Design the nose of a racing quadcopter. It holds the headlight and the front of the camera's helmet. Datum: floor z = 0, craft centre, nose toward -y.

- Above it: a flat face at z = 21.5, with M2 threads at (±10, -69.8) and (±10, -63.8), reached from below. A notch 16 mm wide, open to the front, runs back to y = -73.6 and lets the nose rise past this face.
- Helmet: its chin lands at y = -80, z = 54. An M2 screw from the front reaches 3.6 mm further.
- Headlight, centred at y = -81, z = 27.7 and looking 12 degrees down: a round-ended board 32.4 x 7.2 x 1 with one M2 screw, under a lens whose flange is 35.6 x 10.4 x 1. The lead's plug, 6.4 x 3.6, must pass through. So must the board's screw, which grips in a plastic cover behind the nose.
- Propeller tips pass at x = ±10.2, between z = 48 and 50.

In a 1 m fall the nose may take 5.4 J. It is seen first, so the finish counts. 10,000 a year.

Seen from the side, this part is one continuous profile: foot, tilted slab and head. I extrude that section in 6061-T6, saw it to length and mill the sides. At 10,000 a year the die costs little per piece, and far less metal is cut away than from a solid block. Anodising gives the finish.

Only the foot keeps the full 26 mm width for its four countersunk screws. The rest is milled to 14.2 mm, which leaves 3.1 mm to the propeller tips.

The slab is 5.5 mm thick. A pocket 4.1 mm deep takes the board, with a wider step for the lens flange, and 1.4 mm remains behind. The 7.5 mm hole passes the plug, whose diagonal is 7.3 mm.

At the top, two arms 2.5 mm thick run back from a 5 mm front wall, which carries the chin's M2 thread. The fall onto the nose has to be tested.

The model, in CadQuery:

```python
"""Nose bracket."""

from math import cos, radians, sin, tan
import cadquery as cq

M2 = 2
M2_CLEAR = 2.2
M2_SINK = 4.5
DRAFT = 0.7  # degrees, the default of lean(); no wall here has draft
SIDES = (-1, 1)
PLATE_Z = 24
DOUBLER_T = 2.5
NOSE_SCREWS = [(s * 10, y) for y in (-69.8, -63.8) for s in SIDES]
FACE_Y, FACE_Z, FACE_TILT = -81, 27.7, 12  # middle of the headlight; it looks down
FACE = cq.Plane(origin=(0, FACE_Y, FACE_Z), xDir=(1, 0, 0), normal=(0, -cos(radians(FACE_TILT)), -sin(radians(FACE_TILT))))
NOSE_W, NOSE_T, FACE_HALF, LIGHT_SPAN = 14.2, 5.5, 19.7, 25.2
NOSE_HEAD = [(-80, 48.4), (-80, 56.5), (-63, 57.5), (-57, 54.5), (-57, 50.6), (-74, 50.6)]
NOSE_NECK, FORK_W, FORK_Y, FORK_R = 15.5, 9.2, -75, 2.6
FOOT_X, FOOT_T, FOOT_Y, FOOT_FILLET = 13, 2.8, (-78.4, -60.5), 3
FOOT_TOP = PLATE_Z - DOUBLER_T
FOOT_HALF = [(NOSE_W / 2, FOOT_Y[0]), (10.5, -77.6), (FOOT_X, -75), (FOOT_X, FOOT_Y[1])]
LENS_SEAT_W, LENS_SEAT_DEPTH = 11.2, 1.15  # room for the gate's stub
LIGHT_POCKET_W = 7.6
LIGHT_POCKET_DEPTH = 4.1
LIGHT_SCREW_V = 1.5
PLUG_HOLE_V, PLUG_HOLE_D = 12.2, 7.5  # passes the lamp's plug
CHIN_Z = 54
CHIN_THREAD_L = 6
PIVOT_Z = 75


def mirrored(half):
    """A whole outline from its half at +x."""
    return half + [(-x, y) for x, y in reversed(half)]


def lean(height, angle=DRAFT):
    return height * tan(radians(angle))


def on_face(v, w=0):
    """(y, z) of a point v up the headlight's face and w in front of it."""
    return FACE.toWorldCoords((0, v, w)).toTuple()[1:]


def behind_face(z):
    """(y, z) on the back of the nose's slab."""
    y0, z0 = on_face(0, -NOSE_T)
    return y0 - lean(z - z0, FACE_TILT), z


def nose_profile():
    """The extruded section of the nose bracket, as (y, z)."""
    foot_z = FOOT_TOP - FOOT_T
    return [on_face(FACE_HALF), *NOSE_HEAD, on_face(NOSE_NECK, -NOSE_T), behind_face(FOOT_TOP), (FOOT_Y[1], FOOT_TOP),
            (FOOT_Y[1], foot_z), behind_face(foot_z), on_face(-FACE_HALF, -NOSE_T), on_face(-FACE_HALF)]


foot_z, side = FOOT_TOP - FOOT_T, NOSE_W / 2
nose = cq.Workplane("YZ").polyline(nose_profile()).close().extrude(FOOT_X, both=True)

# only the foot keeps the full width
front = (
    cq.Workplane("XZ")
    .polyline(mirrored([(side, 0), (side, foot_z), (FOOT_X, foot_z), (FOOT_X, FOOT_TOP), (side, FOOT_TOP), (side, PIVOT_Z)]))
    .close()
    .extrude(100)
    .edges("|Y")
    .edges(cq.selectors.BoxSelector((-side - 1, -101, foot_z - 1), (side + 1, 1, foot_z + 1)))
    .fillet(FOOT_FILLET)
)
nose = nose.intersect(front)

for s in SIDES:
    corner = [(s * x, y) for x, y in [*FOOT_HALF[:3], (FOOT_X, -90), (side, -90)]]
    nose = nose.cut(cq.Workplane("XY").polyline(corner).close().extrude(FOOT_TOP))

fork = (
    cq.Workplane("XY", origin=(0, FORK_Y, FACE_Z + NOSE_NECK))
    .box(FORK_W, 30, 20, centered=(True, False, False))
    .edges("|Z")
    .fillet(FORK_R)
)
nose = nose.cut(fork)

# the round lower end
lower_end = (
    cq.Workplane(FACE)
    .pushPoints([(0, -LIGHT_SPAN / 2 - NOSE_W / 2)])
    .rect(2 * FOOT_X, NOSE_W)
    .extrude(-NOSE_T)
    .cut(cq.Workplane(FACE).pushPoints([(0, -LIGHT_SPAN / 2)]).circle(side).extrude(-NOSE_T))
)
nose = nose.cut(lower_end)

for width, depth in ((LENS_SEAT_W, LENS_SEAT_DEPTH), (LIGHT_POCKET_W, LIGHT_POCKET_DEPTH)):
    nose = nose.cut(cq.Workplane(FACE).slot2D(LIGHT_SPAN + width, width, 90).extrude(-depth))
for v, d in ((LIGHT_SCREW_V, M2_CLEAR), (PLUG_HOLE_V, PLUG_HOLE_D)):
    nose = nose.cut(cq.Workplane(FACE).pushPoints([(0, v)]).circle(d / 2).extrude(-(NOSE_T + 1)))

under_foot = cq.Plane(origin=(0, 0, foot_z), xDir=(1, 0, 0), normal=(0, 0, -1))
nose = (
    nose.copyWorkplane(cq.Workplane(under_foot))
    .pushPoints([(x, -y) for x, y in NOSE_SCREWS])
    .cskHole(M2_CLEAR, M2_SINK, 90, FOOT_T)
    .copyWorkplane(cq.Workplane("XZ", origin=(0, NOSE_HEAD[0][0], CHIN_Z)))
    .hole(M2, CHIN_THREAD_L)
)

result = nose
```
